- Holds the motor of an 80 mm joint drive, used at a humanoid robot's hip yaw and waist joints.
- Datum: the reducer's rear face; distances run towards the motor.
- Reducer: 80 mm case, with a centring recess 66 mm across and 1.8 deep in that face.
- Stator: 65.94 mm outside, stack from 5.5 to 25.5. Its windings, 63 mm across, stand out 2.5 towards the reducer and 2 at the other end. It gives off heat.
- Front rotor bearing: 21 mm outside, from -0.5 to 4.5.
- Rear bearing plate: seats at 29, with a 66 mm centring spigot, 0.8 long including a 0.3 chamfer at its tip.
- Three M3 tie screws on a 73 mm circle pass from the drive's rear into the reducer.
- The drive slides into an 81 mm hole.
- Motor torque is 1.6 N m at peak, rotor speed about 8,100 rpm.
- 500 a year.

The rotor runs in a narrow air gap, so stator and front bearing must share one axis. I turn the housing from 6061-T6 and bore both seats in one chucking. The aluminium also leads the windings' heat outward.

The 66 mm bore leaves 0.06 mm on the diameter for adhesive. A step to 64 mm stops the stack at 5.5 and clears the windings. The same bore runs on to the rear face, where it centres the bearing plate. The plate's spigot has its full diameter for only 0.5 mm, and a 0.5 mm chamfer at the bore's mouth would take up all of that. So the chamfer is only 0.2 mm, which leaves 0.3 mm of bore round the spigot.

A 3.5 mm web joins the wall to the bearing hub and stays 1 mm from the windings. A 1 mm lip stops the bearing. In front, a spigot of 65.96 mm, 1.5 long, enters the reducer's recess without reaching its floor.

The outside is 80 mm, which makes the wall 7 mm thick. The 3.4 mm tie holes sit in its middle with 1.8 mm of metal on each side. Torque is too small to set any size.

CAD program (OpenSCAD, mm):

```openscad
// Hip drive housing.
//
// z = 0 is the drive's output face. The reducer's rear face, from which the brief measures, is z = 34; the motor lies towards +z.

$fn = 192;

eps = 0.01;
FAR = 500;  // a cut that goes through all
SLIP = 0.04;
CLEARANCE = 3.4;  // M3

NOSE = 8;
d = 80;  // of the can
case = 26;  // length of the reducer's case
stator = 66;
stack = 20;
bearing = 21;  // 6801, outside
tie_count = 3;
tie_pcd = 73;

front = NOSE + case;
stack_from = front + 5.5;
stack_to = stack_from + stack;
back = stack_to + 3.5;

r = d / 2;
bore = stator / 2;
seat = bearing / 2;

// Corners (radius, z), to revolve about Z.
module half_section() {
    polygon([
        [seat - 1.5, front - 1.5],
        [bore - 0.5, front - 1.5],
        [bore - SLIP / 2, front - 1],
        [bore - SLIP / 2, front],
        [r - 0.5, front],
        [r, front + 0.5],
        [r, back],
        [bore + 0.2, back],
        [bore, back - 0.2],  // a small chamfer, as the plate's spigot is short
        [bore, stack_from],
        [bore - 1, stack_from],
        [bore - 1, front + 2],
        [seat + 2.5, front + 2],
        [seat + 2.5, front + 4.5],
        [seat + 0.3, front + 4.5],
        [seat, front + 4.2],
        [seat, front - 0.5],
        [seat - 1.5, front - 0.5]
    ]);
}

// From the cap through bearing plate and housing into the reducer.
module tie_holes() {
    for (k = [0 : tie_count - 1])
        rotate([0, 0, (180 + 360 * k) / tie_count])
            translate([tie_pcd / 2, 0, front - eps])
                cylinder(d = CLEARANCE, h = FAR);
}

difference() {
    rotate_extrude() half_section();
    tie_holes();
}
```
